Between a metal thigh lever and the pad that presses on a wearer's thigh sits a small hinge half, made 600 times a year. Its datum is the axis of a 5 mm pin that lies across the thigh and grips 22 mm between head and clip; the lever's flat face is 8 mm in front of the pin, 34 mm high, with 4.1 mm holes 10.5 mm above and below, and the pad's 10 mm thick tongue comes from behind, on a flat base whose face is 7 mm from the pin. The pad pushes forward with up to 116 N, must tilt freely by 20° each way and no further, and is used in sweat and dust.

The thigh's push presses this hinge half against the lever, so its fastening only has to hold it in place. That makes PA12, printed from nylon powder, strong enough. The pin bears on two cheeks, each 5.75 mm thick: 116 / (5 × 11.5) = 2 MPa.

A 3 mm base, 34 × 22 mm, covers the lever's end and takes two 4 mm rivets. The slot between the cheeks is 10.5 mm wide, which gives the tongue 0.5 mm of play, and the pin's hole is 5.25 mm.

The cheeks also serve as the stop. Their rear corners lie 5 mm behind the pin and 6.7 mm above and below it. Tilted by 20°, a corner reaches 5 cos 20° + 6.7 sin 20° = 7 mm, which is where the pad's base is. The cheeks slope outward toward the base. The rivets stand in line with the slot, so that their 7 mm heads sit flat on the base and clear the cheeks.

CAD program (CadQuery, mm):

```python
"""Pad fork. Its origin is on the pad's pin, which lies along y. The corners of its cheeks stop the pad."""

import math
import cadquery as cq

PAD_SWING = 20
RIVET_HOLE = 4.1
LEAD_IN = 0.5
PAD_FORK_H, PAD_LUG_H, HINGE_BASE_T = 8, 10, 3
FORK_RIVETS = 10.5
SMALL_HOLE = 5.25
CLEVIS_W = 22
TONGUE_W = 10


def sin(angle):
    return math.sin(math.radians(angle))


def cos(angle):
    return math.cos(math.radians(angle))


def both_edges(half):
    """A pattern that is symmetric across its line, from the corners of one edge."""
    return [(x, -y) for x, y in half] + half[::-1]


nose = 5
corner = (PAD_LUG_H - HINGE_BASE_T - nose * cos(PAD_SWING)) / sin(PAD_SWING)
base = PAD_FORK_H - HINGE_BASE_T

fork = (
    cq.Workplane("XZ")
    .polyline(both_edges([(-nose, corner), (base, corner + 2), (base, FORK_RIVETS + 6.5),
                          (PAD_FORK_H, FORK_RIVETS + 6.5)]))
    .close()
    .extrude(CLEVIS_W / 2, both=True)
)
fork = fork.faces("<Z or >Z").edges("<X").fillet(1)
fork = fork.edges(
    cq.selectors.BoxSelector((base - 1, -1, -corner - 3), (base + 1, 1, corner + 3))
).fillet(2)

fork = fork.faces("<Y").workplane(origin=(0, 0, 0)).hole(SMALL_HOLE)
fork = fork.faces("<Y or >Y").edges(cq.selectors.RadiusNthSelector(-1)).chamfer(LEAD_IN)

fork = fork.cut(
    cq.Workplane("XY")
    .box(20, TONGUE_W + 0.5, 40, centered=(False, True, True))
    .translate((base - 20, 0, 0))
)

fork = (
    fork.faces(">X")
    .workplane(origin=(0, 0, 0))
    .pushPoints([(0, way * FORK_RIVETS) for way in (-1, 1)])
    .hole(RIVET_HOLE, HINGE_BASE_T + 1)
)

result = fork
```
